This shaft joins a gear wheel to the propeller of a toy drone. Heights are from the wheel's lower face.

- Wheel: acetal, bore 1.64 mm with a 60° countersink 1.94 mm wide at its top, hub 0 to 3.6 mm, pressed on from below after the shaft is in place.
- Bushes: bronze, 2 mm bore, at 3.8 to 5.8 mm and 23.2 to 25.2 mm. The shaft enters them from above and needs about 0.2 mm of end play at each end.
- Propeller: hexagon socket 3.06 mm across flats, from 26.1 mm up to its floor at 31.4 mm. An M1.6 x 4 screw comes down through that floor, which is 1.2 mm thick.
- Load: 7.5 mN m, 0.54 N upward, up to 5,700 rpm.

Yearly need: 400,000.

Order of assembly sets the shape: everything below the head must pass a 2 mm bush. The journal is 1.96 mm, and the wheel's seat is smaller still, 1.7 mm over its knurl, so the knurl passes the bronze with 0.15 mm to spare all round. It grips the 1.64 mm bore by 0.06 mm.

The head is a hexagon, 3 mm across flats and 6 mm long. It carries the torque, so the screw only holds the propeller down. Its underside stands 0.2 mm over the upper bush.

At 400,000 a year I head the blank from C10C wire, which forms the hexagon without cutting. Knurling, tapping and grinding follow. The tapped hole has 3.5 mm of thread for the 2.8 mm of screw that reaches it.

Torsion at the seat is 16 x 7.5 / (π x 1.7³) = 8 MPa, so soft steel is enough. A hard crash can bend it.

The part in CadQuery (millimetres):

```python
"""Rotor shaft. Here z = 0 lies 10.7 mm above the wheel's lower face."""

import math
import cadquery as cq

COLLAR_TOP = 14
GEAR_Z = -10.7
GEAR_HUB_L = 3.6
BUSH_T = 0.5
END_PLAY = 0.2  # over the upper bush, and again under the lower one
SHAFT_D, SHAFT_SEAT, SHAFT_HEX, SHAFT_HEX_L = 1.96, 1.7, 3, 6  # the hexagon head drives the propeller
SHAFT_NECK = COLLAR_TOP + BUSH_T + END_PLAY
SHAFT_TOP = SHAFT_NECK + SHAFT_HEX_L
TAP_DRILL, TAP_DEPTH, DRILL_DEPTH = 1.25, 3.5, 4.6
HUB_SCREW_D = 1.6


def shaft_profile(d=SHAFT_D, head=SHAFT_HEX / math.sqrt(3)):
    """Point, seat for the gear, journal and head, as (radius, height); the seat's knurl is drawn as its outer diameter"""
    shoulder = GEAR_Z + GEAR_HUB_L - 0.25
    return [(0, GEAR_Z), (SHAFT_SEAT / 2 - 0.15, GEAR_Z), (SHAFT_SEAT / 2, GEAR_Z + 0.3), (SHAFT_SEAT / 2, shoulder), (d / 2, shoulder + 0.25),
            (d / 2, SHAFT_NECK), (head, SHAFT_NECK), (head, SHAFT_TOP - 0.4), (SHAFT_HEX / 2 - 0.15, SHAFT_TOP), (0, SHAFT_TOP)]


hexagon = (
    cq.Workplane("XY", origin=(0, 0, GEAR_Z))
    .polygon(6, 2 * SHAFT_HEX / math.sqrt(3))
    .extrude(SHAFT_TOP - GEAR_Z)
)

shaft = (
    cq.Workplane("XZ")
    .polyline(shaft_profile())
    .close()
    .revolve(360, (0, 0, 0), (0, 1, 0))
    .intersect(hexagon)
    .faces(">Z")
    .workplane(origin=(0, 0, SHAFT_TOP))
    .cboreHole(TAP_DRILL, HUB_SCREW_D, TAP_DEPTH, DRILL_DEPTH)  # tapped M1.6
)

result = shaft
```
